Stacked 38 mm long in two equal packs, these sheets carry the magnets of an eight-pole rotor that turns at 3,000 rpm in a 92 mm stator bore with 24 slots. Each pack holds eight ferrite blocks, 21 mm wide and 12 mm thick, of 0.44 T, magnetised through the thickness and bonded in. The packs are pressed on a 28.05 mm shaft with a keyway 6 mm wide and 2.5 mm deep. Eight 4 mm rods on a 70 mm circle, one in line with the keyway, clamp packs and end plates. One pack is the other turned over, and their poles must then stand half a slot pitch, 7.5 degrees, apart. Peak torque on the whole rotor is 7 N m. Yearly need: 1,480,000.

All eight poles stay in one sheet, so the die sets their places and not a fixture. M400-50A, 0.5 thick, is stamped and clinched by eight pegs.

The magnets stand as spokes in pockets with 0.1 of room on each flank. Hooks 1.5 deep hold them in against rotation. Each pole hangs on a spoke only 0.8 wide. At 2 T that leaks 1.6 units of flux against 42 x 0.44 = 18.5 from two magnets, about a tenth. At peak torque a pole takes 0.5 N per mm of length, 28 above the spoke's foot: 14 / 0.107 = 131 MPa of bending, without help from rods and resin.

The crowns have a radius of 27, so the gap grows from 0.5 at the middle to about 1.7 at the hooks.

A tab 5.9 wide enters the keyway. The poles sit 3.75 degrees off it, so turning a pack over gives the 7.5. Each pole's window is wide enough for its rod either way round.

The model, in FreeCAD:

```python
"""Pole sheet."""

import math
import FreeCAD as App
import Part
from FreeCAD import Vector

CORE_BORE = 28
TAB_SEAT_W = 6
TAB_H = 2
TAB_R = 0.4
TAB_PLAY = 0.1
SHEET = 0.5
PEG_D, PEG_H, PEG_GRIP = 2, 0.25, 0.02
SLOTS = 24
SLOT_PITCH = 360 / SLOTS
POLES = 8
ROTOR_D = 91
CROWN_R = 27
STEP = SLOT_PITCH / 2  # between the packs, so that their cogging and torque ripple cancel
MAGNET_T, MAGNET_W, MAGNET_FOOT, RESIN = 12, 21, 21.5, 0.1
HOOK, LEDGE = 1.5, 1  # over and under a magnet
CORE_RING_D, SPOKE_W, SPOKE_L, ROTOR_PEG_R = 35, 0.8, 2.2, 28  # a spoke, thin enough to saturate, ties each pole to the ring on the shaft
POLE_WINDOW_TOP, POLE_WINDOW_W = 42, 13
ROD_HOLE = 4.1
ROD_PCD = 70


def polar(radius, degrees):
    return radius * math.cos(math.radians(degrees)), radius * math.sin(math.radians(degrees))


def outline(corners):
    """A face through (x, y) corners; a third number rounds that corner."""
    points = [Vector(corner[0], corner[1], 0) for corner in corners]
    bends = []
    for i, (x, y, *radius) in enumerate(corners):
        if not radius:
            bends.append([points[i]])
            continue
        r = radius[0]
        back = (points[i - 1] - points[i]).normalize()
        ahead = (points[(i + 1) % len(points)] - points[i]).normalize()
        half = back.getAngle(ahead) / 2
        bends.append([points[i] + back * (r / math.tan(half)),
                      points[i] + (back + ahead).normalize() * (r / math.sin(half) - r),
                      points[i] + ahead * (r / math.tan(half))])
    edges = []
    for bend, following in zip(bends, bends[1:] + bends[:1]):
        if len(bend) == 3:
            edges.append(Part.Arc(*bend).toShape())
        edges.append(Part.LineSegment(bend[-1], following[0]).toShape())
    return Part.Face(Part.Wire(edges))


def both_sides(corners):
    """The corners, and their mirror image in the X axis."""
    return corners + [(x, -y, *radius) for x, y, *radius in corners[::-1] if y]


def turned(corners, degrees):
    cos, sin = polar(1, degrees)
    return [(x * cos - y * sin, x * sin + y * cos, *radius) for x, y, *radius in corners]


def beside_spoke(radius, *rounding):
    """A corner on the side of the spoke that follows the magnet on the X axis."""
    return turned([(radius, -SPOKE_W / 2, *rounding)], 180 / POLES)[0]


ROTOR_AF, POLE_FLANK = 2 * (polar(ROTOR_D / 2 - CROWN_R, 180 / POLES)[0] + CROWN_R), MAGNET_T / 2 + RESIN
POLE_ANGLES = [STEP / 2 + 360 * k / POLES for k in range(POLES)]
POCKET = both_sides([(ROTOR_AF / 2 + 1, POLE_FLANK - HOOK), (MAGNET_FOOT + MAGNET_W, POLE_FLANK - HOOK, 0.3), (MAGNET_FOOT + MAGNET_W, POLE_FLANK, 0.3),
                     (MAGNET_FOOT - 2 * RESIN, POLE_FLANK, 0.3), (MAGNET_FOOT - 2 * RESIN, POLE_FLANK - LEDGE, 0.3), (MAGNET_FOOT - LEDGE, POLE_FLANK - LEDGE, 0.3),
                     beside_spoke(CORE_RING_D / 2 + SPOKE_L, 0.5), beside_spoke(CORE_RING_D / 2, 0.5), (CORE_RING_D / 2, 0, 8)])
ROD_X, ROD_Y = polar(ROD_PCD / 2, STEP / 2)
POLE_WINDOW = both_sides([(ROD_X - ROD_HOLE / 2, ROD_Y + ROD_HOLE / 2 - 0.4, ROD_HOLE / 2), (POLE_WINDOW_TOP, POLE_WINDOW_W / 2, 1.5)])
ROTOR_PEGS = [polar(ROTOR_PEG_R, angle) for angle in POLE_ANGLES]


def bore_face():
    """The bore, less the tab that reaches into it."""
    radius = CORE_BORE / 2
    x = (TAB_SEAT_W - TAB_PLAY) / 2
    root = math.sqrt(radius ** 2 - x ** 2)
    tip = radius - TAB_H
    bend = TAB_R * (1 - math.sqrt(0.5))
    return Part.Face(Part.Wire([
        Part.Arc(Vector(x, root, 0), Vector(0, -radius, 0), Vector(-x, root, 0)).toShape(),
        Part.LineSegment(Vector(-x, root, 0), Vector(-x, tip + TAB_R, 0)).toShape(),
        Part.Arc(Vector(-x, tip + TAB_R, 0), Vector(-x + bend, tip + bend, 0), Vector(-x + TAB_R, tip, 0)).toShape(),
        Part.LineSegment(Vector(-x + TAB_R, tip, 0), Vector(x - TAB_R, tip, 0)).toShape(),
        Part.Arc(Vector(x - TAB_R, tip, 0), Vector(x - bend, tip + bend, 0), Vector(x, tip + TAB_R, 0)).toShape(),
        Part.LineSegment(Vector(x, tip + TAB_R, 0), Vector(x, root, 0)).toShape(),
    ]))


def rotor_face():
    """All eight poles in one, punched true to the bore; the tab is on top, half the step off a pole."""
    corner_r = ROTOR_AF / 2 / math.cos(math.pi / POLES)
    face = outline([(*polar(corner_r, angle), CROWN_R) for angle in POLE_ANGLES])
    pockets = [outline(turned(POCKET, angle + 180 / POLES)) for angle in POLE_ANGLES]
    windows = [outline(turned(POLE_WINDOW, angle)) for angle in POLE_ANGLES]
    return face.cut(pockets + windows + [bore_face()]).Faces[0]


sheet = rotor_face().extrude(Vector(0, 0, SHEET))
sheet = sheet.cut([Part.makeCylinder(PEG_D / 2, PEG_H, Vector(x, y, SHEET - PEG_H)) for x, y in ROTOR_PEGS])
sheet = sheet.fuse([Part.makeCylinder((PEG_D + PEG_GRIP) / 2, PEG_H, Vector(x, y, -PEG_H)) for x, y in ROTOR_PEGS])

result = sheet.removeSplitter()
Part.show(result)
```
